The fixed part of a drone's left wing, two a year. x runs aft from the leading edge, y outward from the drone's middle, and heights count from the flat underside of the sheet in point 6, 1 mm below this piece's own.

1. Span to y 500, chord 190 mm. An aileron takes over at x 131 from y 85 outward, where the section is 11.6 mm high.
2. Behind x 74, all within y 85 stays open for the legs.
3. Two carbon spars, 1.5 mm wide and 4 mm high, lie at x 29.5 and 68.5, from y 1.5 to 420, and go in from below, flush with the sheet's underside, so 3 mm deep in this piece.
4. A connector's two beams, 5.2 mm wide, reach up to height 5.5 and hold them out to y 24. Its middle joins the beams, as high, out to y 4.8.
5. A servo, 23.5 x 8 mm, lies on its side at x 37.5 to 61, y 209.5 to 226 and height 1 to 9. Its ears reach from x 32.7 to 65.8, and its arm turns beside it, out to y 229.4, and hangs out below.
6. A separate 1 mm sheet closes the underside.
7. Lift: 3.6 N, and three times that in a pull-up. Fingers press with 5 N.
8. Foam, if used, is the shop's board of 150 kg/m³. Mass is critical.

Solid, this piece would weigh about 120 g in the shop's foam. The spars carry the bending, so the foam only has to hold the shape. I mill it from the board and core it out from below.

What stays is a roof of about 1.2 mm on ribs 1.5 mm thick, mostly in bays about 18 mm wide. By estimate, a finger's 5 N give 1.6 MPa in the roof, close to the foam's 2, so it is to be tested and the drone is carried by its backbone. Windows cut through the ribs leave them standing on posts and straddling the spars.

The section is 16.7 mm high at x 57. The spars' slits are 1.6 mm wide, which leaves room for glue. Foam stays whole round the spars from the beams' ends out to y 85 and beside the servo, where load enters. The servo has its own pocket, open below, and the connector's beams a bed up to height 5.5, which is 4.5 mm deep in the foam. The nose's pocket runs 1.1 mm into the front beam's bed, so that beam has foam to glue to above and behind it, but none ahead. The tip is closed by a 2.5 mm wall.

The model, in build123d:

```python
"""Left wing. It is built as a right one, with y outward, and mirrored at the end, so outward is -y in the result.
z = 0 is the underside of the sheet; the foam begins at z = 1."""

from functools import cache
from build123d import *

GLUE = 0.1
TUBE = 6
CLAMP_WALL = 1.8
CLAMP_HALF = TUBE / 2 + CLAMP_WALL
CHORD = 190
HALF_SPAN = 500
SKIN_T, SKIN_FRONT, CORE_R = 1, 7, 3.2
SECTION = [(SKIN_FRONT, SKIN_T), (2, 2.1), (0, 4.8), (2.4, 7.9), (9.5, 11.1), (19, 13.5), (38, 16), (57, 16.7), (76, 16.3), (95, 15.2), (114, 13.5),
           (131, 11.6), (160, 7.5), (CHORD, 2.6)]
ROOT_GAP, NOTCH_X, NOTCH_Y = 0.3, 74, 85  # the notch lets the leg's ankle through
RIB_T, TIP_T, SPAR_WEB = 1.5, 2.5, 3.6
CEILING = [(8.5, 128.5, 9.5), (12.5, 128.5, 10.6), (16, 121, 11.5), (20.5, 111.5, 12.5), (26, 101, 13.5), (34.5, 87.5, 14.5), (41, 78, 15), (50.5, 67, 15.4)]  # from, to, height
ROOT_BAYS, INNER_BAYS, OUTER_BAYS = 3, 6, 13  # ahead of the notch, from it to the servo, and from there to the tip
WINDOWS = [(11, 27, 8), (32, 47, 12), (50.5, 66, 13), (71, 88, 12.5), (91.5, 108, 11), (111.5, 126, 9)]  # through the ribs, which stand on posts and straddle the spars
HINGE_X = 131
HINGE_GAP = 1.2
SPARS_X, SPAR_T, SPAR_H, SPAR_Y = (29.5, 68.5), 1.5, 4, (1.5, 420)
BEAM_W, BEAM_Y, CONNECTOR_Z, BED_PLAY = 5.2, 24, (-3.5, 5.5), 0.6
AILERON_SERVO = (43.5, 224, 5)  # its axis at the ears
SERVO_POCKET_X = (31.5, 66.5)
SERVO_POCKET_Y = (202, 233)
SERVO_BED_Y = (209, 226)
SERVO_W = 8
CUT = Mode.SUBTRACT


def about(middle, size):
    return middle - size / 2, middle + size / 2


def patch(x, y, mode=Mode.ADD):
    """A rectangle between two limits on each axis."""
    with Locations((sum(x) / 2, sum(y) / 2)):
        Rectangle(abs(x[1] - x[0]), abs(y[1] - y[0]), mode=mode)


def connector_face(play=0):
    with BuildSketch() as face:
        patch(SPARS_X, about(0, 2 * CLAMP_HALF + play))
        with Locations(*[(x, 0) for x in SPARS_X]):
            RectangleRounded(BEAM_W + play, 2 * BEAM_Y + play, 1.6)
    return face.sketch


HINGE_FRONT = HINGE_X - HINGE_GAP / 2


@cache
def wing_section():
    with BuildSketch() as section:
        with BuildLine():
            Spline(*SECTION, tangents=((-1, 0), (1, -0.17)), tangent_scalars=(1, 1))
            Polyline(SECTION[-1], (CHORD, SKIN_T), SECTION[0])
        make_face()
    return section.sketch


def wing_plan():
    """The wing's outline from above, without the aileron and with the notch at the root."""
    with BuildSketch() as plan:
        Polygon((-1, ROOT_GAP), (NOTCH_X, ROOT_GAP), (NOTCH_X, NOTCH_Y), (HINGE_FRONT, NOTCH_Y), (HINGE_FRONT, HALF_SPAN), (-1, HALF_SPAN), align=None)
        fillet(plan.vertices().sort_by_distance((NOTCH_X, NOTCH_Y))[0], CORE_R)
    return plan.sketch


def ceiling_over(x0, x1):
    """The part of the wing's ceiling between two limits, as far up as a mill has room."""
    levels = [(max(a, x0), min(b, x1), z) for a, b, z in CEILING]
    levels = [level for level in levels if level[1] - level[0] > 2 * CORE_R]
    return [level for level, above in zip(levels, levels[1:] + [()]) if level[:2] != above[:2]]


def bays(y, count, x=(0, CHORD)):
    """So many even pockets with ribs between them, each as (y, ceiling)."""
    pitch = (y[1] - y[0] + RIB_T) / count
    return [((y[0] + k * pitch, y[0] + (k + 1) * pitch - RIB_T), ceiling_over(*x)) for k in range(count)]


SPAR_WEBS = [about(x, SPAR_WEB) for x in SPARS_X]  # they stay whole at the root and beside the servo
INNER_Y, OUTER_Y = (NOTCH_Y + RIB_T, SERVO_POCKET_Y[0] - RIB_T), (SERVO_POCKET_Y[1] + RIB_T, HALF_SPAN - TIP_T)
WING_POCKETS = [
    *bays((2, NOTCH_Y), 1, (0, SPAR_WEBS[0][0])),
    *bays((7, BEAM_Y + 1), 1, (SPARS_X[0] + 5, SPARS_X[1] - 5)),  # between the connector's beams
    *bays((BEAM_Y + 1 + RIB_T, NOTCH_Y), ROOT_BAYS, (SPAR_WEBS[0][1], SPAR_WEBS[1][0])),
    *bays(INNER_Y, INNER_BAYS),
    *bays(SERVO_POCKET_Y, 1, (0, SPAR_WEBS[0][0])),
    *bays(SERVO_POCKET_Y, 2, (SPAR_WEBS[1][1], CHORD)),
    (SERVO_POCKET_Y, [(*SERVO_POCKET_X, AILERON_SERVO[2] + SERVO_W / 2)]),
    *[(sorted(y), ceiling_over(*SERVO_POCKET_X)) for y in zip(SERVO_POCKET_Y, SERVO_BED_Y)],  # on either side of the servo's bed
    *bays(OUTER_Y, OUTER_BAYS),
    *[((y[0] + 8, y[1] - 8), [window]) for y in (INNER_Y, OUTER_Y) for window in WINDOWS]]


def pocket_cut(y, ceiling):
    """A pocket from below, whose ceiling rises from one rectangle to the next."""
    with BuildPart() as cut:
        for x0, x1, z in [(*ceiling[0][:2], 0), *ceiling]:
            with BuildSketch(Plane.XY.offset(z)):
                with Locations(((x0 + x1) / 2, sum(y) / 2)):
                    RectangleRounded(x1 - x0, y[1] - y[0], CORE_R)
        loft(ruled=True)
    return cut.part


def spar_slits():
    with BuildSketch() as slits:
        with Locations(*[(x, SPAR_Y[1] / 2) for x in SPARS_X]):
            SlotCenterToCenter(SPAR_Y[1], SPAR_T + GLUE, rotation=90)
    return slits.sketch


@cache
def make_right_wing():
    with BuildPart() as wing:
        extrude(Plane.XZ * wing_section(), amount=HALF_SPAN + 1, dir=(0, 1, 0))
        extrude(wing_plan(), amount=20, both=True, mode=Mode.INTERSECT)
        add([pocket_cut(*pocket) for pocket in WING_POCKETS], mode=CUT)
        extrude(spar_slits(), amount=SPAR_H, mode=CUT)
        extrude(connector_face(BED_PLAY), amount=CONNECTOR_Z[1], mode=CUT)  # bed of the connector
    return wing.part


part = make_right_wing()

result = mirror(part, about=Plane.XZ)
```
